Turning body of a robot arm, between the base gearbox and the shoulder. Datum: turning axis and table plane; x forward, y sideways.

- Below: gearbox case, Ø250, face at z 300, fourteen M10 on Ø233. A hollow gear with a Ø187 wheel runs above it, up to z 329, in a 90 mm bearing.
- Turning motor: vertical, at y +120, face at z 398, Ø110 spigot, four M8 on Ø145.
- Shoulder axis: x 150, z 525. Gearbox face at y −70, Ø152 spigot, sixteen M10 on Ø176; motor face at y +52, Ø110 spigot, four M8 on Ø145.
- Two Ø28 stop pins on the gearbox side, 131 mm from the shoulder axis, at 218° and 262°.
- Cables rise through the centre in a fixed Ø60 tube. A 60 × 75 × 8 lip seal in the body runs on it and keeps the grease in.
- The dog of the turning stop hangs under the rear edge, on two M12 at x −182, y ±25.
- A sheet hood over the cables stands at z 408, on four M6.
- Torques: 2,450 N m turning, 2,870 N m at the shoulder, also against a stop.
- Both gear rooms hold grease; 1,500 a year.

A stop pin sees 2,870 / 0.131 = 22 kN, and the load stands out from its seat. Grey iron could crack there; ductile iron yields first. Sand casting suits a body with several separate rooms.

- The mould parts through the turning axis, so the upright, its two shoulder bosses and the motor pedestal draw sideways.
- The upright is hollow, with rim walls of 15 mm. A cast tube round the shoulder bore keeps gear grease out of that hollow.
- A Ø196 chamber clears the Ø187 wheel. The bearing seat above it is bored from below in the same set-up as the Ø250 register, so gear and gearbox share one axis.
- The shoulder's two faces lie 122 mm apart, and their registers are bored from opposite sides.
- Stop pins sit 30 mm deep in bosses that run into the hollow.

CAD program (build123d, mm):

```python
"""Turret."""

import functools
import math
from collections import namedtuple
from build123d import *

Flat = namedtuple("Flat", "name way level rise beyond", defaults=(None,))
Pocket = namedtuple("Pocket", "name way level corners rise island", defaults=(None,))
Bore = namedtuple("Bore", "name way level spot d depth rise fit", defaults=(0, False))
Holes = namedtuple("Holes", "name way level spots d depth kind sink pitch", defaults=("drill", None, None))
Saddle = namedtuple("Saddle", "name way level start end half radius rise")
Groove = namedtuple("Groove", "name way level corners width")
Rebate = namedtuple("Rebate", "name way level corners rise")
Gland = namedtuple("Gland", "name way level spot bore")
Motor = namedtuple("Motor", "square flange pcd screw spigot pilot shaft reach key tip stator brake encoder cap rotor plug")
Plug = namedtuple("Plug", "width height corner length text")
Reducer = namedtuple("Reducer", "od flange body pilot end output face back planets module sun planet pins")
WAYS = {"+X": (1, 0, 0), "-X": (-1, 0, 0), "+Y": (0, 1, 0), "-Y": (0, -1, 0), "+Z": (0, 0, 1), "-Z": (0, 0, -1)}


def polar(radius, *angles, about=(0, 0)):
    return [(about[0] + radius * math.cos(math.radians(a)), about[1] + radius * math.sin(math.radians(a))) for a in angles]


def bolt_circle(pcd, count, start=0, about=(0, 0), skip=()):
    return polar(pcd / 2, *(start + 360 * k / count for k in range(count) if k not in skip), about=about)


def oblong(u0, u1, v0, v1, radius=0):
    return [(u0, v0, radius), (u1, v0, radius), (u1, v1, radius), (u0, v1, radius)]


def grid(us, vs):
    return [(u, v) for u in us for v in vs]


def sized(spots, d):
    return [(u, v, d) for u, v in spots]


def inset(corners, by):
    """The outline moved inward all round."""
    points = [Vector(c[0], c[1]) for c in corners]
    hand = math.copysign(1, sum(a.cross(b).Z for a, b in zip(points, points[1:] + points[:1])))
    moved = []
    for k, here in enumerate(points):
        a, b = (here - points[k - 1]).normalized(), (points[(k + 1) % len(points)] - here).normalized()
        there = here + Vector(-a.Y - b.Y, a.X + b.X) * (hand * by / (1 + a.dot(b)))
        moved.append((there.X, there.Y, corners[k][2] and max(corners[k][2] - math.copysign(1, hand * a.cross(b).Z) * by, 0.5)))
    return moved


def port(name, way, level, spot, depth, rise):
    """Thread and spot face for a collared plug DIN 908 M10 x 1."""
    return Holes(name, way, level, [spot], 10, depth, "tap", (16, rise), 1)


def zero_mark(way, level, start, end, rise):
    """A mastering slot. At a joint's zero a gauge blade lies in the slots of both its links"""
    (u0, v0), (u1, v1), half = start, end, MARK_WIDTH / 2
    return Pocket("zero mark", way, level, oblong(u0 - half, u1 + half, v0 - half, v1 + half, half), rise)


SHOULDER = SHOULDER_X, SHOULDER_Z = 150, 525
AXIS = (0, 0)
PITCH = {3: 0.5, 4: 0.7, 5: 0.8, 6: 1, 8: 1.25, 10: 1.5, 12: 1.75, 16: 2, 20: 2.5}
LEAD_IN = 0.6
STOCK = 3
DRAFT = 2.5
MARK_WIDTH = 4
CORD = 2
GROOVE = 1.6
MAIN_PLUG = Plug(46, 46, 23, 60, "keyed quick-lock motor plug M40, three phases and earth 630 V 70 A, and two brake contacts")
MAIN_MOTOR = Motor(square=130, flange=12, pcd=145, screw=8, spigot=110, pilot=5, shaft=24, reach=55, key=8, tip=6, stator=150, brake=48, encoder=32, cap=84, rotor=74, plug=MAIN_PLUG)
J2_REDUCER = Reducer(od=204, flange=20, body=152, pilot=18, end=42, output=128, face=50, back=-14, planets=-25, module=1, sun=17, planet=59, pins=40)
J1_REDUCER = Reducer(od=250, flange=59, body=210, pilot=5, end=59, output=170, face=68, back=12, planets=1, module=1.75, sun=48, planet=33, pins=52)
J1_MODULE, J1_PINION_TEETH, J1_WHEEL_TEETH = J1_REDUCER.module, 32, 105
CENTRE_BEARING = (70, 90, 10)
TUBE_SEAL = (60, 75, 8)
CENTRE_SPRING = 3.5
STOP_PIN_D = 28
STOP_PIN_ROOT = 30


def stop_seats(way, level, spots):
    return [*(Bore("stop pin seat", way, level, spot, STOP_PIN_D, STOP_PIN_ROOT, fit=True) for spot in spots),
            Holes("buffer screws", way, level + {"+": -1, "-": 1}[way[0]] * STOP_PIN_ROOT, spots, 10, 17, "tap")]


BASE_TOP = 238
CARRIER_Z = BASE_TOP - 6
J1_SEAT = CARRIER_Z + J1_REDUCER.face
MARK_ANGLE = -112
DISC_X, DISC_R, DISC_BOTTOM, DISC_TOP = -20, 170, J1_SEAT - J1_REDUCER.pilot, 352
PEDESTAL_TOP, J1_MOTOR_Z, J2_SEAT, J2_MOTOR_Y, TURRET_TOP = 408, 398, -70, 52, 642
J1_MOTOR_AT = (0, J1_MODULE * (J1_PINION_TEETH + J1_WHEEL_TEETH) / 2)
UPRIGHT = [(14, 310, 8), (140, 310, 20), (200, 385, 60), (266, 478, 90), (266, 590, 70), (222, TURRET_TOP + 2, 30), (52, TURRET_TOP + 2, 34)]
PEDESTAL = [(-150, 310, 8), (40, 310, 8), (40, PEDESTAL_TOP + 5, 8), (-138, PEDESTAL_TOP + 5, 8)]
BUFFER_R = 131
UPRIGHT_WINDOWS = oblong(98, 148, 364, 412, 14), oblong(-10, 80, 562, 606, 10)  # the dry hollow opens to the far side and under the hood
J2_BUFFERS = polar(BUFFER_R, 218, 262, about=SHOULDER)
CENTRE_GEAR_TOP = 331
CENTRE_SEAT_TOP = CENTRE_GEAR_TOP + CENTRE_BEARING[2] + CENTRE_SPRING  # the outer ring slides under a wave spring
J1_CASE_PCD = 233
J1_CASE_TAPS = Holes("J1 case screws", "-Z", J1_SEAT, bolt_circle(J1_CASE_PCD, 16, 90, skip=(0, 8)), 10, 21, "tap")
J1_CASE_PIN = Holes("J1 case dowel", "-Z", J1_SEAT, polar(J1_CASE_PCD / 2, -90), 8, 10, "ream")
POINTER_PIN = Holes("zero pointer", "-Z", DISC_BOTTOM, polar(155, MARK_ANGLE), MARK_WIDTH, 8, "ream")  # at zero it hangs before the slot of a plate on the base
J1_MOTOR_TAPS = Holes("J1 motor screws", "+Z", J1_MOTOR_Z, bolt_circle(MAIN_MOTOR.pcd, 4, 45, J1_MOTOR_AT), 8, 15, "tap")
J2_CASE_TAPS = Holes("J2 case screws", "-Y", J2_SEAT, bolt_circle(176, 16, 11.25, SHOULDER), 10, 17, "tap")
J2_MOTOR_TAPS = Holes("J2 motor screws", "+Y", J2_MOTOR_Y, bolt_circle(MAIN_MOTOR.pcd, 4, 45, SHOULDER), 8, 15, "tap")
TURRET_SPARE_TAP = Holes("spare thread", "-Y", J2_SEAT, [(36, 469)], 8, 14, "tap")
SIDE_PLATE_TAPS = Holes("side plate screws", "+Z", PEDESTAL_TOP, grid((-68, -42), (-40, 30)), 6, 10, "tap")
DOG_TAPS = Holes("stop dog screws", "-Z", DISC_BOTTOM, grid((-182,), (-25, 25)), 12, 19, "tap")
EYE_X = -186
EYE_TAPS = Holes("lifting eye threads", "+Z", DISC_TOP, grid((EYE_X,), (-66, 66)), 10, 20, "tap")  # for eye bolts DIN 580 M10: collar 25, ring 45
DISC_TAPS = Holes("plugged threads", "+Z", DISC_TOP - 8, [*grid((-158,), (-46, 46)), (-3, -114), (31, -110)], 10, 15, "tap", (20, 8))
TURRET_PLUGS = J2_INLET, J1_OUTLET = [
    port("J2 grease inlet", "+Z", TURRET_TOP - 3, (176, -26), 11, 6),
    port("J1 grease outlet", "+Y", 172, (0, 322), 22, 22),
]
TURRET_CUTS = [  # gear chambers, registers and motor faces
    Flat("underside", "-Z", DISC_BOTTOM, 2 * STOCK),
    Bore("J1 case register", "-Z", DISC_BOTTOM, AXIS, J1_REDUCER.od, J1_REDUCER.pilot, fit=True),
    Bore("centre gear chamber", "-Z", J1_SEAT, AXIS, 196, CENTRE_GEAR_TOP - J1_SEAT),
    Bore("centre bearing seat", "-Z", CENTRE_GEAR_TOP, AXIS, CENTRE_BEARING[1], CENTRE_BEARING[2] + CENTRE_SPRING, fit=True),
    Bore("tube seal seat", "-Z", CENTRE_SEAT_TOP, AXIS, TUBE_SEAL[1], TUBE_SEAL[2] + 1, fit=True),
    J1_CASE_TAPS, J1_CASE_PIN, POINTER_PIN, DOG_TAPS,
    Bore("J2 case face", "-Y", J2_SEAT, SHOULDER, 216, 0, STOCK),
    *(Bore("buffer face", "-Y", J2_SEAT, spot, 56, 0, STOCK) for spot in J2_BUFFERS),
    Bore("spare boss face", "-Y", J2_SEAT, *TURRET_SPARE_TAP.spots, 28, 0, STOCK),
    Bore("J2 case register", "-Y", J2_SEAT, SHOULDER, J2_REDUCER.body, 30, fit=True),
    J2_CASE_TAPS, *stop_seats("-Y", J2_SEAT, J2_BUFFERS), TURRET_SPARE_TAP,
    Holes("transport threads", "-Y", -160, grid((DISC_X - 70, DISC_X + 70), (312,)), 12, 18, "tap", (20, 3)),
    Bore("J2 motor face", "+Y", J2_MOTOR_Y, SHOULDER, 200, 0, STOCK),
    Bore("J2 motor register", "+Y", J2_MOTOR_Y, SHOULDER, MAIN_MOTOR.spigot, 26, fit=True),
    J2_MOTOR_TAPS, J1_OUTLET,
    Pocket("hood seat", "+Z", PEDESTAL_TOP, oblong(-160, -14, -84, 76, 11), 6),
    Flat("J1 motor face", "+Z", J1_MOTOR_Z, 10, 54),
    Bore("J1 motor register", "+Z", J1_MOTOR_Z, J1_MOTOR_AT, MAIN_MOTOR.spigot, MAIN_MOTOR.pilot + 1, fit=True),
    Bore("J1 pinion chamber", "+Z", J1_MOTOR_Z - MAIN_MOTOR.pilot - 1, J1_MOTOR_AT, 66, 86),
    Pocket("eye pad", "+Z", DISC_TOP, oblong(EYE_X - 32, EYE_X + 24, -100, 100, 11), 7),
    zero_mark("+Z", TURRET_TOP - 4, (SHOULDER_X, J2_SEAT), (SHOULDER_X, -42), 5),
    J1_MOTOR_TAPS, SIDE_PLATE_TAPS, EYE_TAPS, DISC_TAPS, J2_INLET, Holes("J2 grease way", "+Z", J2_INLET.level, J2_INLET.spots, 7, 74),
    Holes("equipment thread", "+Z", DISC_TOP, [(EYE_X, 0)], 8, 14, "tap"),
]


def point(way, level, spot=AXIS):
    coordinates = list(spot[:2])
    coordinates.insert("XYZ".index(way[1]), level)
    return Vector(*coordinates)


def seat(way, level, spot=AXIS):
    """A place on a face, its z pointing out of the face."""
    return Plane(point(way, level, spot), x_dir=(0, 1, 0) if way[1] == "X" else (1, 0, 0), z_dir=WAYS[way]).location


def seats(holes, lift=0):
    return [seat(holes.way, holes.level, spot) * Pos(0, 0, lift) for spot in holes.spots]


def blend(before, corner, after, radius):
    """Start, middle and end of the arc that rounds a corner."""
    a, b = (before - corner).normalized(), (after - corner).normalized()
    half = math.radians(a.get_angle(b)) / 2
    leg = radius / math.tan(half)
    return corner + a * leg, corner + (a + b).normalized() * (radius / math.sin(half) - radius), corner + b * leg


def joined(arcs):
    """A face inside arcs (three points) and sharp corners (one point), joined by straight lines."""
    edges = []
    for arc, following in zip(arcs, arcs[1:] + arcs[:1]):
        if len(arc) == 3:
            edges.append(Edge.make_three_point_arc(*arc))
        if (following[0] - arc[-1]).length > 1e-6:
            edges.append(Edge.make_line(arc[-1], following[0]))
    return Face(Wire(edges))


def outline(corners, way="+Z", level=0):
    """A sketch through corners (u, v, radius), facing the given way."""
    points = [point(way, level, c) for c in corners]
    face = joined([blend(points[k - 1], p, points[(k + 1) % len(points)], c[2]) if c[2:] and c[2] else (p,) for k, (p, c) in enumerate(zip(points, corners))])
    return face if face.normal_at().dot(Vector(WAYS[way])) > 0 else outline(corners[::-1], way, level)


def drafted(sketch, height, edge=0, draft=DRAFT):
    """A boss that rises from a sketch with draft, its far edge rounded."""
    with BuildPart(mode=Mode.PRIVATE) as boss:
        extrude(sketch, height, taper=draft)
        if edge:
            fillet(boss.faces().sort_by(Axis((0, 0, 0), sketch.normal_at()))[-1].edges(), edge)
    return boss.part


def parted(corners, axis, low, high, edge=0, draft=DRAFT):
    """A body from low to high along an axis, drafted both ways from a parting at 0."""
    return drafted(outline(corners, "+" + axis), high, edge, draft) + drafted(outline(corners, "-" + axis), -low, edge, draft)


def grow(builder, boss, radius):
    """Adds a boss, blended into what is there."""
    add(boss)
    fillet(builder.edges(Select.NEW), radius)


def section(profile):
    """Half the section of a round piece, from points (diameter, z) or (diameter, z, chamfer)."""
    points = [Vector(p[0] / 2, 0, p[1]) for p in profile]
    corners = []
    for k, here in enumerate(points):
        neighbours = (points[k - 1], points[(k + 1) % len(points)])
        corners += [(here + (n - here).normalized() * profile[k][2],) for n in neighbours] if profile[k][2:] else [(here,)]
    return joined(corners)


def spun(profile, place=Location()):
    return Solid.revolve(section(profile), 360, Axis.Z).moved(place)


def rounded(corners, place=Location()):
    """A body of revolution from corners (radius, z, fillet)."""
    return Solid.revolve(outline(corners, "-Y"), 360, Axis.Z).moved(place)


def drill_size(holes):
    """Diameter and depth of the drill that opens a hole."""
    if holes.kind == "tap":
        pitch = holes.pitch or PITCH[holes.d]
        return round(holes.d - pitch + 0.01, 1), holes.depth + 3 * pitch
    return (round(holes.d - 0.2, 1), holes.depth + 1) if holes.kind == "ream" else (holes.d, holes.depth)


def cutters(cut):
    """What a machined feature takes away."""
    if isinstance(cut, Flat):
        return [Solid.extrude(outline(oblong(-1000, 1000, cut.beyond or -1000, 1000), cut.way, cut.level), Vector(WAYS[cut.way]) * (cut.rise + 1))]
    if isinstance(cut, Pocket):
        room = Solid.extrude(outline(cut.corners, cut.way, cut.level), Vector(WAYS[cut.way]) * (cut.rise + 1))
        return [room - Solid.extrude(outline(cut.island, cut.way, cut.level), Vector(WAYS[cut.way]) * (cut.rise + 1)) if cut.island else room]
    if isinstance(cut, Groove):
        return cutters(Pocket(cut.name, cut.way, cut.level, inset(cut.corners, -5), cut.width - 1, cut.corners))
    if isinstance(cut, Rebate):
        return cutters(Pocket(*cut))
    if isinstance(cut, Gland):
        return [spun(groove(cut.bore, 0, -1), seat(cut.way, cut.level, cut.spot))]
    if isinstance(cut, Saddle):
        mouth = cut.level + WAYS[cut.way][1] * (cut.rise + cut.radius)
        return [Solid.extrude(outline(oblong(cut.level, mouth, -cut.half, cut.half, cut.radius), "+X", cut.start - 1), (cut.end - cut.start + 2, 0, 0))]
    if isinstance(cut, Bore):
        mouth = [(cut.d, -LEAD_IN), (cut.d + 2 * LEAD_IN, 0), (0, 0)] if cut.fit else [(cut.d, cut.rise + 1), (0, cut.rise + 1)]
        return [spun([(0, -cut.depth), (cut.d, -cut.depth), *mouth], seat(cut.way, cut.level, cut.spot))]
    if not cut.depth:
        return [Solid.make_cylinder(cut.sink[0] / 2, cut.sink[1] + 1).moved(place) for place in seats(cut)]
    drill, depth = drill_size(cut)
    profile = [(0, -depth - drill / 2 * math.tan(math.radians(20))), (drill, -depth)]
    if cut.kind != "drill":
        profile += [(drill, -cut.depth), (cut.d, -cut.depth)]
    profile += [(cut.d, 0), (cut.sink[0], 0), (cut.sink[0], cut.sink[1] + 1), (0, cut.sink[1] + 1)] if cut.sink else [(cut.d, 0.5), (0, 0.5)]
    return [spun(profile, place) for place in seats(cut)]


def machine(cuts):
    """Cuts the listed faces, bores and holes into the part that is being built."""
    for cut in cuts:
        if not isinstance(cut, Holes):
            add(cutters(cut), mode=Mode.SUBTRACT, clean=False)
    if holes := [tool for cut in cuts if isinstance(cut, Holes) for tool in cutters(cut)]:
        add(holes, mode=Mode.SUBTRACT)


@functools.cache
def turret_body():
    with BuildPart() as body:
        add(rounded([(0, DISC_BOTTOM - 10, 0), (DISC_R, DISC_BOTTOM - 10, 0), (DISC_R, 314, 12), (DISC_R - 22, DISC_TOP - 4, 14), (0, DISC_TOP + 3, 0)], Pos(DISC_X, 0, 0)))
        grow(body, rounded([(0, 330, 0), (106, 330, 0), (100, 366, 10), (0, 371, 0)]), 10)
        grow(body, parted(UPRIGHT, "Y", J2_SEAT + 4, J2_MOTOR_Y - 6, 8), 10)
        grow(body, parted(PEDESTAL, "Y", -66, 53, 4), 8)
        grow(body, parted(oblong(-206, -140, DISC_BOTTOM - 7, DISC_TOP - 4, 10), "Y", -82, 82, 5), 8)
        add(parted(oblong(EYE_X - 21, EYE_X + 19, DISC_BOTTOM - 8, DISC_TOP + 7, 7), "Y", -85, 85, 3))
        add(drafted(outline(oblong(-76, 76, DISC_BOTTOM - 11, J1_MOTOR_Z + 10, 14), "+Y"), 188, 4))
        add(rounded([(0, 0, 0), (106, 0, 0), (102, STOCK - J2_SEAT, 0), (0, STOCK - J2_SEAT, 0)], seat("-Y", 0, SHOULDER)))
        add(rounded([(0, 0, 0), (98, 0, 0), (94, J2_MOTOR_Y + STOCK, 0), (0, J2_MOTOR_Y + STOCK, 0)], seat("+Y", 0, SHOULDER)))
        for *spot, d in sized(J2_BUFFERS, 46) + sized(TURRET_SPARE_TAP.spots, 20):
            add(spun([(0, 0), (d + 12, 0), (d, STOCK - J2_SEAT), (0, STOCK - J2_SEAT)], seat("-Y", 0, spot)))
        for x in (DISC_X - 70, DISC_X + 70):
            grow(body, drafted(outline(oblong(x - 24, x + 24, DISC_BOTTOM - 10, 338, 12), "-Y"), 162, 3), 8)
        add(parted(oblong(-300, 300, DISC_BOTTOM - 5.8, 700), "Y", -200, 200, draft=1.1), mode=Mode.INTERSECT)
    return body.part


@functools.cache
def turret_cores():
    waist = spun([(0, DISC_BOTTOM - 14), (190, DISC_BOTTOM - 14), (190, CENTRE_GEAR_TOP - STOCK, 4), (66, CENTRE_GEAR_TOP - STOCK), (66, PEDESTAL_TOP + 8), (0, PEDESTAL_TOP + 8)])
    shoulder = rounded([(0, J2_SEAT - 6, 0), (73, J2_SEAT - 6, 0), (73, -42, 0), (52, -27, 10), (52, J2_MOTOR_Y + 6, 0), (0, J2_MOTOR_Y + 6, 0)], seat("+Y", 0, SHOULDER))
    pinion_room = spun([(0, 312), (58, 312), (58, J1_MOTOR_Z + 14), (0, J1_MOTOR_Z + 14)], Pos(*J1_MOTOR_AT))
    upright_room = parted([(48, 350, 10), (150, 350, 20), *inset(UPRIGHT, 15)[2:], (48, 450, 60)], "Y", -41, J2_MOTOR_Y - 25, 8)
    upright_room -= [rounded([(0, 10, 0), (24, 10, 8), (26, 50, 0), (0, 50, 0)], seat("-Y", 0, spot)) for spot in J2_BUFFERS]
    # a cast tube shuts the J2 gear room off from the hollow upright, and a rib carries the grease way to it
    upright_room -= rounded([(0, -50, 0), (96, -50, 0), (96, -43, 0), (65, -21, 12), (64, 0, 0), (65, 20, 8), (73, 29, 0), (0, 29, 0)], seat("+Y", 0, SHOULDER))
    (x, y), = J2_INLET.spots
    upright_room -= drafted(outline(oblong(x - 13, x + 13, SHOULDER_Z + 30, TURRET_TOP, 6), "+Y", -45), y + 57, 4)
    far, back = UPRIGHT_WINDOWS
    upright_room += [drafted(outline(far, "+Y", 10), 76), parted(back, "Y", -18, 18)]
    pedestal_room = drafted(outline(oblong(-128, -80, -52, 40, 12), "-Z", PEDESTAL_TOP + 8), 66, 8)
    return [waist + pinion_room, shoulder, upright_room, pedestal_room]


def groove(bore, level, way):
    """The section of a face groove for an O-ring, from its inner edge outward."""
    return [(bore - 0.7, level), (bore - 0.7, level + way * GROOVE), (bore + 2 * CORD + 0.7, level + way * GROOVE), (bore + 2 * CORD + 0.7, level)]


with BuildPart() as turret:
    add(turret_body())
    add(turret_cores(), mode=Mode.SUBTRACT)
    machine(TURRET_CUTS)

result = turret.part
```
